A walking toy moves its outer feet on four cranks, one at each end of two axles. All four must point the same way. Datum: the end face of the axle; outward is away from the body.

- Axle: smooth 2 mm steel, 0 to 0.026 under size, with a flat 0.5 mm from its axis, at least 6.8 mm long. Both ends' flats lie in one plane.
- Crank pin: 2 mm steel, knurled, 20 mm under a 3.6 mm head, pressed in from the body side; axis 13.5 mm from the axle's. At least 8.2 mm must stand out beyond the crank.
- The foot's bearing turns on the pin from 3.6 mm outward of the datum.
- On the axle, a gear hub ends 9.4 mm inward.
- 97 rpm; one crank may see 84 mN m when a foot is held.
- Fitted by hand, no screws. 200,000 a year.

The flat does the timing. A D-shaped socket puts the key toward the pin, so four identical mouldings all point one way. The axle stops on the socket's floor, which fixes the crank sideways: the outer face stands 3.4 mm beyond the axle's end, 0.2 mm short of the bearing.

The hub is 10 mm long, with 6.6 mm of it on the flat. A full jam then presses the key's edge to about 50 MPa, which acetal bears. The arm, 4.2 x 3.2 mm, sees only about 9 MPa.

Grip alone holds it, so the socket is 1.94 mm, but only for its last 1.5 mm; the rest is 2.1 mm, to go on by hand. The pin's eye is 6.5 mm long, tight at 1.98 mm over the outer 2.5 mm, and leaves 13.5 mm of pin outside. Hub, eye and arm all draft toward the body, so a plain two-part mould makes it.

The part in FreeCAD (millimetres):

```python
"""Crank. The outer face lies on z = 0; hub and eye point toward the body."""

import math

import FreeCAD as App
import Part
from FreeCAD import Vector

TIGHT_D = 1.98  # grips a rod's straight knurl, which is 2.1 over its crests and is drawn plain
GRIP_D = 1.94
EASED_D, TIGHT_L, GRIP_L = 2.1, 2.5, 1.5  # long holes are tight only at their far end, so that about 50 N seats a rod
KEY_FLAT = 0.5  # from the axis to the flat of a 2 x 1.5 D shaft
LEAD_IN = 0.3
SIDE_PLAY = 0.2
DRAFT = 1
TEE_W = 4.8
AXLE_L = 70
THROW, CRANK_BOSS_D, CRANK_HUB_L, CRANK_EYE_L = 13.5, 5, 10, 6.5
CRANK_ARM_W, CRANK_ARM_T, CRANK_EDGE = 4.2, 3.2, 0.5
BAR_X = 41
CRANK_X = BAR_X - TEE_W / 2 - SIDE_PLAY
CRANK_SOCKET = AXLE_L / 2 - (CRANK_X - CRANK_HUB_L)


def keyed_section(z, d):
    """The section of a bore for an axle, with its flat toward +x."""
    y = math.sqrt((d / 2) ** 2 - KEY_FLAT ** 2)
    top, bottom = Vector(KEY_FLAT, y, z), Vector(KEY_FLAT, -y, z)
    arc = Part.Arc(top, Vector(-d / 2, 0, z), bottom)
    flat = Part.LineSegment(bottom, top)
    return Part.Face(Part.Wire([arc.toShape(), flat.toShape()]))


slope = math.tan(math.radians(DRAFT))

# the arm's ends are buried in the bosses, so only its sides need draft
foot = CRANK_ARM_W / 2
head = foot - CRANK_ARM_T * slope
profile = Part.makePolygon([
    Vector(0, -foot, 0),
    Vector(0, foot, 0),
    Vector(0, head, CRANK_ARM_T),
    Vector(0, -head, CRANK_ARM_T),
    Vector(0, -foot, 0),
])
arm = Part.Face(profile).extrude(Vector(THROW, 0, 0))
arm = arm.makeFillet(2 * CRANK_EDGE, [
    e for e in arm.Edges
    if e.CenterOfMass.z > CRANK_ARM_T - 0.01 and e.Length > THROW - 0.01
])

bosses = []
for x, length in ((0, CRANK_HUB_L), (THROW, CRANK_EYE_L)):
    boss = Part.makeCone(CRANK_BOSS_D / 2, CRANK_BOSS_D / 2 - length * slope, length, Vector(x, 0, 0))
    rim = [e for e in boss.Edges if e.CenterOfMass.z > length - 0.01]
    bosses.append(boss.makeFillet(CRANK_EDGE, rim))
crank = arm.multiFuse(bosses).removeSplitter()

# the keyed socket clocks the crank, and the axle stops on its floor
for d, depth in ((GRIP_D, CRANK_SOCKET), (EASED_D, CRANK_SOCKET - GRIP_L)):
    crank = crank.cut(keyed_section(CRANK_HUB_L, d).extrude(Vector(0, 0, -depth)))

crank = crank.cut(Part.makeCylinder(TIGHT_D / 2, CRANK_EYE_L, Vector(THROW, 0, 0)))
crank = crank.cut(Part.makeCylinder(EASED_D / 2, CRANK_EYE_L - TIGHT_L, Vector(THROW, 0, TIGHT_L)))
crank = crank.removeSplitter()

# the bores' edges are shorter than the rims around them
mouths = [
    e for z in (CRANK_HUB_L, CRANK_EYE_L) for e in crank.Edges
    if all(abs(v.Z - z) < 0.01 for v in e.Vertexes) and e.Length < math.pi * EASED_D + 0.01
]
crank = crank.makeChamfer(LEAD_IN, mouths)

result = crank
Part.show(result)
```
